Two of these carry the motor's whole current, 22 A, from a flexible lead into the contacts of a rotary speed switch. Each has its lead soldered to its top end.

The rotor that holds them is plastic. Its web is 2 mm thick with a 4.2 mm hole, and its underside lies 5.5 mm above the flat brass contacts. Below the web the hole widens to a guide 3.8 mm deep, 5.75 mm across at the web and 5.83 mm at its mouth. Your stud slides up and down there, pressed onto the brass with 2.5 N by a coil spring of 4.6 mm inside and 5.4 mm outside diameter, which needs 3.3 mm of height under the web. An M3 nut on top keeps the stud from falling out, and must never clamp the web.

The stud sweeps 49 degrees each way over greased brass. At neutral it rests on plastic flush with the brass, in a gap 5.6 mm wide under one stud and 4.5 mm under the other. The first also crosses gaps 0.9 mm wide. We build 40,000 a year.

Current and sliding both point to brass, C260, which can also be headed cold: the dome and head are formed at one blow, and the thread is rolled.

The head is 5.6 mm across and 2.2 mm high, which leaves the spring its 3.3 mm. Its top 0.5 mm slides in the mouth of the guide, with 0.22 mm of play. Its face is domed to a radius of 8 mm. It therefore touches on its middle even when the stud leans, and has no edge to catch as it crosses a gap.

A 4 mm neck runs through the spring and the web. It is 5.8 mm long: 3.3 for the spring, 2 for the web and 0.5 to spare. The nut tightens on the neck's shoulder, clear of the plastic, and the stud stays free to move.

Above is 2.5 mm of M3 thread. The narrowest section, the 2.4 mm relief below it, carries 22 A at about 5 A/mm².

CAD program (CadQuery, mm):

```python
"""Contact stud. z = 0 is the underside of the rotor's web, 5.5 mm above the contacts."""

from math import sqrt
import cadquery as cq

ROTOR_Z = 5.5
WIPER_D = 5.6
WIPER_HEAD = 2.2
WIPER_NUT, WIPER_TOP, WIPER_DOME = 2.5, 5.5, 8


def dome_z(r):
    """The height of the domed head's underside at radius r."""
    return WIPER_DOME - ROTOR_Z - sqrt(WIPER_DOME**2 - r**2)


# Its nut is tight on its shoulder, and stands clear of the rotor
result = (
    cq.Workplane("XZ")
    .moveTo(0, -ROTOR_Z)
    .threePointArc((WIPER_D / 4, dome_z(WIPER_D / 4)), (WIPER_D / 2, dome_z(WIPER_D / 2)))
    .vLineTo(WIPER_HEAD - ROTOR_Z)
    .hLineTo(4 / 2)
    .vLineTo(WIPER_NUT)
    .hLineTo(2.4 / 2)
    .vLineTo(WIPER_NUT + 0.5)
    .hLineTo(3 / 2)
    .vLineTo(WIPER_TOP)
    .hLineTo(0)
    .close()
    .revolve(360, (0, 0, 0), (0, 1, 0))
)
```
